- An elastic end stop for the piston of a 25 mm air cylinder.
- It sits in a cap recess 20 mm in diameter. At the recess floor, an undercut 20.9 mm wide and 1.4 mm high is available to retain it.
- From that floor, the moving face must first touch at 3.6 mm; metal meets metal at 2.6 mm.
- A nut 11.6 mm across corners passes through the middle.
- Each stop absorbs 0.30 J while up to 638 N of thrust and payload keeps pushing.
- Air enters beside the recess and must reach the whole piston face when the piston starts away.
- Compressed air with traces of oil, -20 to +80 °C.
- Two per cylinder, 10,000 a year; replaceable without tools for the part itself.

With only 1 mm of spring travel, the ring must be stiff yet recover every stroke. I choose TPU of 98 Shore A, injection-moulded.

A ring of 19 mm outside and 12.5 mm inside has 160 mm². At an assumed 60 MPa and 3.6 mm thickness it gives about 2,700 N/mm. It then yields 0.77 mm: ½ × 2,700 × 0.77² = 800 N·mm, which covers 300 + 638 × 0.77. The modulus needs a test.

The body is 1 mm smaller than the recess, so it has room to bulge. A 20.7 mm bead, 1.2 mm high, snaps into the undercut; a 0.5 mm chamfer eases it past the throat. The mould parts and is gated at the top of this bead, away from the landing face.

Four radial grooves, 1.2 mm wide and 0.6 mm deep, carry air across the landing face.

The model, in CadQuery:

```python
"""Cushion."""

import cadquery as cq

SEAT_D = 20
CUSHION_D = SEAT_D - 1  # leaves it room to bulge
CUSHION_BORE = 12.5
CUSHION_THICK = 3.6
CUSHION_BEAD_D = 20.7  # snaps into the seat's undercut
CUSHION_BEAD = 1.2
CUSHION_GROOVES = 4  # let air across the face
CUSHION_GROOVE = (1.2, 0.6)  # width and depth


# Seated face at z = 0; the piston lands on the grooved face
width, depth = CUSHION_GROOVE
cushion = (
    cq.Workplane("XY")
    .circle(CUSHION_BEAD_D / 2)
    .extrude(CUSHION_BEAD)
    .faces("<Z")
    .edges()
    .chamfer(0.5)
    .faces(">Z")
    .workplane()
    .circle(CUSHION_D / 2)
    .extrude(CUSHION_THICK - CUSHION_BEAD)
    .faces(">Z")
    .workplane()
    .hole(CUSHION_BORE)
    .faces(">Z")
    .workplane()
    .polarArray(CUSHION_D / 2, 45, 360, CUSHION_GROOVES)
    .rect(CUSHION_D / 2, width)
    .cutBlind(-depth)
)

result = cushion
```
